Six motor leads meet the supply cable on an insulating board inside a terminal box. Heights are from the steel plate it stands on.

- Plate: two M5 threads, 24 mm apart; their screws are 35 mm long and reach 7 mm into the plate.
- Six M6 hexagon screws serve as studs, heads 10 mm across flats and 4 mm high, put in from below. They stand in two rows of three, 24 mm apart in the row, with 26 mm between rows.
- A 12 mm wide brass link joins one row.
- Leads: 4.4 mm thick, rising from the plate in 15 mm bends. All six come up through one 24 mm hole, centred 22 mm from the midpoint of the M5 threads, on the linked row's side. They end in right-angle lugs whose 5.5 mm barrels hang 14 mm outboard of each stud.
- Washers: 12 mm across
- Voltage: 380 V three-phase, DC bus to 750 V
- Room: 75 x 48 mm between the barrels, 70 mm high
- One per motor, 2,000 a year

Nuts are tightened hard on this board and it sits in a warm box, so it must not creep. Phenolic, compression moulded, keeps its shape and insulates. The mould also forms every pocket and hole.

Two legs 24 mm high lift the board so that the leads can bend beneath it. The plate is 44 mm wide, which lets the lugs' barrels hang past its edges with about 2 mm to spare. It is 9 mm thick: hexagon pockets 4.5 mm deep underneath hold the stud heads against turning, and 4.5 mm of material remains above them to take the clamping.

Neighbouring washers in a row are 12 mm apart. Ribs 10 mm high stand between the supply studs, and a low rib divides the rows. The fixing screws are earthed, so their heads sit 4 mm below the rims of raised collars. Drafts of about 1° to 1.5°, and 0.6° in the long screw holes, let the piece leave the mould.

CAD program (CadQuery, mm):

```python
"""Terminal board. Six studs, whose hexagon heads lie in pockets underneath; from the feet of its legs."""

import math

import cadquery as cq

CLEARANCE = {3: 3.4, 4: 4.5, 5: 5.5, 6: 6.6, 10: 11}
COUNTERBORE = {4: 7.5, 5: 9.5, 6: 11, 10: 17.5}
BOARD_L, BOARD_W, BOARD_T, BOARD_LEG_H, BOARD_LEG_D, BOARD_SCREW_SEAT = 70, 44, 9, 24, 14, 28
STUD_PITCH, STUD_ROW, STUD_POCKET_AF, STUD_POCKET_DEPTH = 24, 13, 10.2, 4.5
BARRIER_T, BARRIER_H, BOARD_COLLAR_D, BOARD_COLLAR_H = 3, 10, 14, 4
BOARD_TOP = BOARD_LEG_H + BOARD_T
STUD_XS = (-STUD_PITCH, 0, STUD_PITCH)


def studs():
    """The supply's row, then the star point's."""
    return [(x, y) for y in (STUD_ROW, -STUD_ROW) for x in STUD_XS]


def cones(points, bottom_radius, top_radius, height, z):
    """Upright cones at the points, standing on height z."""
    cone = cq.Solid.makeCone(bottom_radius, top_radius, height, pnt=cq.Vector(0, 0, z))
    return cq.Workplane("XY").pushPoints(points).eachpoint(lambda loc: cone.moved(loc))


def collars():
    """The low barrier along the middle, with a round collar about each fixing, in one outline."""
    x, r = STUD_PITCH / 2, BOARD_COLLAR_D / 2
    half_w = (BARRIER_T + 0.4) / 2
    end = BOARD_L / 2 - 1
    straight = end - half_w
    reach = math.sqrt(r**2 - half_w**2)  # from a collar's centre to where it meets the barrier's side
    return (
        cq.Workplane("XY", origin=(0, 0, BOARD_TOP))
        .moveTo(-straight, -half_w)
        .lineTo(-x - reach, -half_w)
        .threePointArc((-x, -r), (-x + reach, -half_w))
        .lineTo(x - reach, -half_w)
        .threePointArc((x, -r), (x + reach, -half_w))
        .lineTo(straight, -half_w)
        .threePointArc((end, 0), (straight, half_w))
        .lineTo(x + reach, half_w)
        .threePointArc((x, r), (x - reach, half_w))
        .lineTo(-x + reach, half_w)
        .threePointArc((-x, r), (-x - reach, half_w))
        .lineTo(-straight, half_w)
        .threePointArc((-end, 0), (-straight, -half_w))
        .close()
        .extrude(BOARD_COLLAR_H, taper=1.5)
    )


def terminal_board_body():
    fixings = [(way * STUD_PITCH / 2, 0) for way in (-1, 1)]
    plate = cq.Sketch().rect(BOARD_L, BOARD_W).vertices().fillet(4)
    barriers = (
        cq.Workplane("XY", origin=(0, 0, BOARD_TOP))
        .pushPoints([(x, STUD_ROW + 0.5) for x, _ in fixings])
        .slot2D(15, BARRIER_T + 0.4, 90)
        .extrude(BARRIER_H, taper=1.5)
    )
    return (
        cq.Workplane("XY", origin=(0, 0, BOARD_LEG_H))
        .placeSketch(plate)
        .extrude(BOARD_T, taper=1.5)
        .union(collars())
        .union(barriers)
        .union(cones(fixings, BOARD_LEG_D / 2 - 0.4, BOARD_LEG_D / 2, BOARD_LEG_H, 0))
    )


body, top = terminal_board_body(), BOARD_TOP + BOARD_COLLAR_H
fixings = [(way * STUD_PITCH / 2, 0) for way in (-1, 1)]

# The pockets widen by 1 degree towards their mouths
pocket_mouth_af = STUD_POCKET_AF + 2 * STUD_POCKET_DEPTH * math.tan(math.radians(1))
pockets = (
    cq.Workplane("XY", origin=(0, 0, BOARD_LEG_H))
    .pushPoints(studs())
    .polygon(6, pocket_mouth_af / math.cos(math.radians(30)))
    .extrude(STUD_POCKET_DEPTH, taper=1)
)

result = (
    body.cut(pockets)
    .cut(cones(studs(), 3.2, 3.1, BOARD_T - STUD_POCKET_DEPTH, BOARD_LEG_H + STUD_POCKET_DEPTH))
    .cut(cones(fixings, COUNTERBORE[5] / 2, COUNTERBORE[5] / 2 + 0.2, top - BOARD_SCREW_SEAT, BOARD_SCREW_SEAT))
    .cut(cones(fixings, CLEARANCE[5] / 2 + 0.3, CLEARANCE[5] / 2, BOARD_SCREW_SEAT, 0))
)
```
